- Seals the flat cover of a filter can, which is opened at every filter change.
- Lower face: steel ring, 340.4 bore and 390 outside, 5 thick.
- Upper face: steel cover, 390 across, 6 thick.
- Eight M6 screws on a 370 circle pass through the joint, tightened to 2.5 Nm, about 1.9 kN each. Both steel faces are laser-cut plate, powder coated and not machined.
- Holds 0.05 MPa in the leak test and far less in service.
- Mineral oil mist and water vapour, 5 to 80 C.
- One per can, 600 cans a year.

Unmachined, painted plates with screws 142 mm apart need a thick, soft seal. I use 5 mm nitrile at 40 Shore A, which stands mineral oil at 80 C. Harder sheet would need more screw load and bend the plates further.

The ring runs from 352 to 392, so its middle is almost on the 370 screw circle and the screws press it with little leverage on the plates. It stands 1 mm proud of the steel. Eight 7 mm holes leave 5.5 of rubber inside them and 7.5 outside, wide enough for a steel-rule die to cut cleanly.

At 1.9 kN a screw I expect it to close to 4.3, a 14% squeeze. The leak test takes 0.67 kN of that from each screw, so the joint stays pressed.

The part in FreeCAD (millimetres):

```python
"""Cover gasket."""

import math

import FreeCAD as App
import Part
from FreeCAD import Vector

SCREW_PCD = 370
SCREWS = 8
SCREW_HOLE = 7
GASKET_D = 392
GASKET_T = 5
GASKET_BORE = 352

outside = Part.makeCylinder(GASKET_D / 2, GASKET_T)
bore = Part.makeCylinder(GASKET_BORE / 2, GASKET_T)

holes = []
for i in range(SCREWS):
    angle = 2 * math.pi * i / SCREWS
    centre = Vector(SCREW_PCD / 2 * math.cos(angle), SCREW_PCD / 2 * math.sin(angle), 0)
    holes.append(Part.makeCylinder(SCREW_HOLE / 2, GASKET_T, centre))

result = outside.cut([bore] + holes)
Part.show(result)
```
